Two posts hold a sensor circuit board above the chassis plate of a small classroom robot. We need 1,000 posts a year.
- The board's underside must sit 33.5 mm above the plate's top.
- Below, an M3 screw 8 long comes up through the 1.2 mm plate. Above, another M3 screw 8 long comes down through the 1.6 mm board, whose hole is 3.2.
- Copper tracks may pass close to the post's end face.
- Sensor parts and the plate's edge leave a circle 10 mm across around the post's axis.
- When the robot is pushed into a wall, each post takes 15 N sideways at its top. A hand on the robot adds about 18 N downward.
- Learners fit the posts by hand, either way up.

With tracks near the end face, I want a post that insulates, so it is white acetal. Acetal also turns and taps cleanly from bar, which suits a thousand a year.

The post is 6 mm across and 33.5 long. The sideways push gives 15 x 33.5 = 503 N mm at the foot. The weakest section there is the 6 mm round with an M3 thread in it, so the stress is 503/19.9 = 25 MPa, under half of acetal's strength. The top moves about 1 mm, which is the price of plastic over metal.

The screws reach 6.8 mm into the lower end and 6.4 into the upper. I tap 8.5 deep in a hole 10.5 deep, so neither screw bottoms before it clamps. About 11 mm in the middle stays solid. Both ends are the same, so the learner can't fit it upside down, and a 0.3 chamfer breaks each outer edge.

The model, in build123d:

```python
"""Front spacer."""

import math
from build123d import *

EDGE_BREAK = 0.3
M3 = 3
M3_CORE = 2.5
SPACER_D = 6
FRONT_SPACER_L = 33.5
SPACER_THREAD_L, SPACER_DRILL_L = 8.5, 10.5
length = FRONT_SPACER_L

point = M3_CORE / 2 / math.tan(math.radians(59))
with BuildPart() as spacer:
    with BuildSketch(Plane.XZ):
        Polygon((M3 / 2, 0), (SPACER_D / 2 - EDGE_BREAK, 0), (SPACER_D / 2, EDGE_BREAK), (SPACER_D / 2, length / 2), (0, length / 2),
                (0, SPACER_DRILL_L + point), (M3_CORE / 2, SPACER_DRILL_L), (M3_CORE / 2, SPACER_THREAD_L), (M3 / 2, SPACER_THREAD_L), align=None)
    revolve(axis=Axis.Z)
    mirror(about=Plane.XY.offset(length / 2))

result = spacer.part
```
